We need the upright that carries a palletizing robot's arm. It stands on a 270 × 290 × 20 mm steel sole and ends under a 220 × 220 × 20 mm steel head. The sole's top is the datum, and the head's underside lies 932 mm above it.

Keep clear of the four M12 screws in the sole, at ±110 and ±115 mm from the axis with 18 mm heads. Also keep clear of four M16 threads that run through the head at ±90 mm.

The arm and its load weigh about 1 kN. In hard moves they put 1,100 N m on the top, as bending in any direction or as twist. Neither tilt nor twist there may pass 0.6 mrad, or the gripper wanders. It stands indoors, inside a cabinet. 200 a year.

Stiffness decides here, in bending and in twist, and equally in every direction. A closed square section gives both, and it only has to be sawn to length and welded to its two plates. I take S235 hollow section, 160 × 160 × 8 mm.

- **Tilt:** 1,100 N m × 932 mm / (210,000 MPa × 17.8 million mm⁴) = 0.27 mrad.
- **Twist:** about 0.45 mrad, the tighter of the two.
- **Smaller section:** 120 × 120 × 8 mm would already tilt about 0.7 mrad.
- **Stress:** about 5 MPa, which is no concern.

The faces lie 80 mm from the axis. The threads and screws stand diagonally off its rounded corners. That leaves 13 mm to the edge of the head's M16 threads, and 44 mm beside the M12 heads for a tool. Both ends are cut square at 932 mm, and the tube has no holes.

The part in CadQuery (millimetres):

```python
"""Pedestal tube. It is drawn lying along x: x = 0 is the sole's top, and x points up to the head."""

import cadquery as cq

SHOULDER_Z = 1388
RUNNING_GAP = 1  # between a neck and the link that it turns
LARGE_SEAM = 91  # z of the neck's end
FOOT_H = 107
BLOCK_H = 62
DECK_Z = 155
THICK_T = 20
POST_W = 160
POST_WALL = 8
BLOCK_Z = SHOULDER_Z - LARGE_SEAM - RUNNING_GAP - FOOT_H - BLOCK_H
POST_L = BLOCK_Z - DECK_Z - 2 * THICK_T

w = POST_W
h = POST_W
wall = POST_WALL
r = 2 * POST_WALL
end = POST_L

bore = (
    cq.Workplane("YZ")
    .rect(w - 2 * wall, h - 2 * wall)
    .extrude(end)
    .edges("|X")
    .fillet(r - wall)
)

tube = (
    cq.Workplane("YZ")
    .rect(w, h)
    .extrude(end)
    .edges("|X")
    .fillet(r)
    .cut(bore)
)

result = tube
```
